A toilet roll hangs on a telescoping spindle, and this is its outer tube. Positions are in mm along the axis from this tube's closed end, with the spindle fitted.

- The end turns in a socket 16.5 across and 5 deep, with a relief 5 across and 1 deep in its floor.
- The inner tube enters from the other side. It is 24.0 across at 94, tapering to 22.9 at its tip at 30. From there it moves 14 further in and 8 out.
- A 28 mm collar on it, facing this tube at 94, must stop the inward travel.
- Two opposite spring barbs, 5 wide, cover 30 to 34 and stand 1.1 proud. They must stop the outward travel.
- A spring, 16.5 outside and 1.3 wire, seats at 7.8 with up to 12 N.
- Roll cores have a 38 to 40 bore and may hang at most 6 low.
- Load: 100 N across the 130 mm spindle.
- Damp, in view beside chromed taps; 40,000 a year.

Plating-grade ABS, injection moulded and chromed, gives the hub, spring seat and catches in one piece and matches the taps.

The body is 28 mm across, so a 40 mm core hangs 6 mm low. It is 80 mm long, which puts its mouth 14 mm from the collar. The bore is 24.4 mm at the mouth, with a 1.8 mm wall, and narrows by 0.5 degrees a side so that the core pulls out. The inner tube's taper follows it.

The hub is 16 mm across and 6 mm long. A 21.6 mm neck joins it to the body, and the step inside seats the spring.

Two opposite windows, 6 mm wide, run from 15 to 42 mm. The barbs meet the far edge after 8 mm of extension and still have 1 mm to spare at full squeeze. With 100 N across the spindle, bending at the windows is about 2,840 N·mm over 750 mm³, or 4 MPa.

The part in FreeCAD (millimetres):

```python
"""Outer sleeve."""

from math import radians, sin, tan
import FreeCAD as App
import Part
from FreeCAD import Vector

BOSS_GAP = 120
SOCKET_DEPTH = 5
SPINDLE_D = 28
HUB_D, HUB_LENGTH = 16, 6
NECK_D, NECK_LENGTH = 21.6, 4
SLEEVE_EDGE_R, SLEEVE_ROOT_R = 1, 0.5
OUTER_LENGTH, INNER_LENGTH = 80, 100
SLEEVE_WALL, SLEEVE_DRAFT = 1.8, 0.5
END_DRAFT = 0.1                     # across each shoulder, as the moulds part along the axis
SQUEEZE, EXTEND = 14, 8             # from the fitted length
ARM_WIDTH = 5
BARB_LENGTH = 4
SPINDLE_LENGTH = BOSS_GAP + 2 * SOCKET_DEPTH
TAPER = tan(radians(SLEEVE_DRAFT))
MOUTH_BORE = SPINDLE_D - 2 * SLEEVE_WALL
SPRING_SEAT = HUB_LENGTH + SLEEVE_WALL
HUB = [(0, 0), (HUB_D / 2, END_DRAFT), (HUB_D / 2, HUB_LENGTH), (NECK_D / 2, HUB_LENGTH + END_DRAFT)]
HUB_BORE = [(0, SLEEVE_WALL), (HUB_D / 2 - SLEEVE_WALL - HUB_LENGTH * TAPER, SLEEVE_WALL), (HUB_D / 2 - SLEEVE_WALL, SPRING_SEAT)]


def outer_bore():
    seat, step = NECK_D / 2 - SLEEVE_WALL, SPRING_SEAT + NECK_LENGTH
    return [*HUB_BORE, (seat - NECK_LENGTH * TAPER, SPRING_SEAT), (seat, step),
            (MOUTH_BORE / 2 - (OUTER_LENGTH - step) * TAPER, step),
            (MOUTH_BORE / 2, OUTER_LENGTH - SLEEVE_ROOT_R), (MOUTH_BORE / 2 + SLEEVE_ROOT_R, OUTER_LENGTH)]


def sleeve_body(outside, bore, edges):
    """Revolves a sleeve, with the listed edges and all inside corners rounded."""
    points = [*outside, *reversed(bore)]
    roots = [b for a, b, c in zip(points, points[1:], points[2:])
             if (b[0] - a[0]) * (c[1] - b[1]) - (b[1] - a[1]) * (c[0] - b[0]) < 0]
    radii = {corner: radius for corners, radius in ((edges, SLEEVE_EDGE_R), (roots, SLEEVE_ROOT_R))
             for corner in corners}
    corners = [Vector(x, 0, z) for x, z in points]
    section = []
    here = corners[0]
    for point, a, b, c in zip(points[1:], corners, corners[1:], corners[2:] + corners[:1]):
        if point not in radii:
            section.append(Part.LineSegment(here, b).toShape())
            here = b
            continue
        radius = radii[point]
        back, ahead = (a - b).normalize(), (c - b).normalize()
        half = back.getAngle(ahead) / 2
        start, end = b + back * (radius / tan(half)), b + ahead * (radius / tan(half))
        middle = b + (back + ahead).normalize() * (radius / sin(half) - radius)
        section.append(Part.LineSegment(here, start).toShape())
        section.append(Part.Arc(start, middle, end).toShape())
        here = end
    section.append(Part.LineSegment(here, corners[0]).toShape())
    return Part.Face(Part.Wire(section)).revolve(Vector(0, 0, 0), Vector(0, 0, 1), 360)


neck = HUB_LENGTH + NECK_LENGTH
shoulder = (SPINDLE_D / 2, neck + END_DRAFT)
catch = SPINDLE_LENGTH + EXTEND - INNER_LENGTH + BARB_LENGTH
window = SQUEEZE + EXTEND + BARB_LENGTH + 1
body = sleeve_body([*HUB, (NECK_D / 2, neck), shoulder, (SPINDLE_D / 2, OUTER_LENGTH - END_DRAFT)], outer_bore(), [HUB[1], shoulder])

# two windows keep the barbs
width = ARM_WIDTH + 2 * SLEEVE_ROOT_R
windows = Part.makeBox(width, 2 * SPINDLE_D, window, Vector(-width / 2, -SPINDLE_D, catch - window))
windows = windows.makeFillet(
    SLEEVE_ROOT_R,
    [e for e in windows.Edges if abs(e.Vertexes[0].Y - e.Vertexes[1].Y) > SPINDLE_D],
)

result = body.cut(windows)
Part.show(result)
```
